Design the tube that leads a 3.3 mm cable bundle through the middle of a robot arm joint and keeps it off the fast motor shaft. It turns with the joint's output, up to 180° each way. Zero is the reducer's output face; the next link lies on the positive side.

- Reducer output: bore 21.2 from -20 to -3, then 26.03 up to the face. The tube is held here.
- Next link: a web 6 thick with a 26.04 bore. It has no other centring on the output.
- Motor shaft: bore 22, from -94.5 to -27, up to 2,500 rpm.
- Encoder ring to be carried: bore 21.06, from -97 to -95.
- Fixed circuit board: surface at -98. A cable bush 18 across reaches from it into the tube.

The cable must not meet a sharp edge. 80 a year.

Between the bush of 18 and the shaft's bore of 22 there are 2 mm a side. I give the tube a 19 bore and 21 outside: 0.5 of air on each side and a wall of 1.

It is held only at the output, so the far end hangs free for 94 mm. A 5 N push from the cable bends it by 5 x 94³ / (3 x 69,000 x 3,150) = 0.006 mm, so aluminium 6061 is stiff enough.

The head is 26 across and 9 long. 3 of it are bonded into the reducer's output with 0.03 play. The other 6 stand out and centre the next link with 0.04, so the link needs no pilot of its own. The mouth opens from 19 to 22 at 45 degrees, where the cable bends away. It ends at 6, flush with the web: if the head stood out only 3, a cable pulled sideways would lie on the web's square rim, 3 mm further out. The tube is 103 long.

The other end stops 1 mm from the board, with a small chamfer to start the encoder ring. A thin tube 103 long would chatter if held at one end, so it is turned from bar against the tailstock.

The model, in CadQuery:

```python
"""Cable tube 25. The reducer's output face, the brief's zero, lies at z = 40 here; the next link is on the +z side."""

import cadquery as cq

LEAD_IN = 0.5

flange = 3  # thickness on the can
gear = 37  # length
web = 6
stator = 24  # length
bearing = 7  # width
cable_bore = 19
brake = 12  # length

out_z = flange + gear
pilot = cable_bore + 7
plate_z = flange - bearing
stator_z = plate_z - 1 - stator
wall_z = stator_z - 2
can_z = wall_z - bearing - 2.5
brake_z = can_z - brake
board_z = brake_z - 5.5

z0, z1, outside = board_z + 1, out_z + web, cable_bore + 2  # the mouth ends flush with the next link's web

# (diameter, z) corners
profile = [
    (cable_bore, z0),
    (outside - 0.6, z0),
    (outside, z0 + 0.3),
    (outside, out_z - 3),
    (pilot, out_z - 3),
    (pilot, z1 - LEAD_IN),
    (pilot - 2 * LEAD_IN, z1),
    (cable_bore + 3, z1),
    (cable_bore, z1 - 1.5),
]

result = (
    cq.Workplane("XZ")
    .polyline([(diameter / 2, z) for diameter, z in profile])
    .close()
    .revolve(360, (0, 0, 0), (0, 1, 0))
)
```
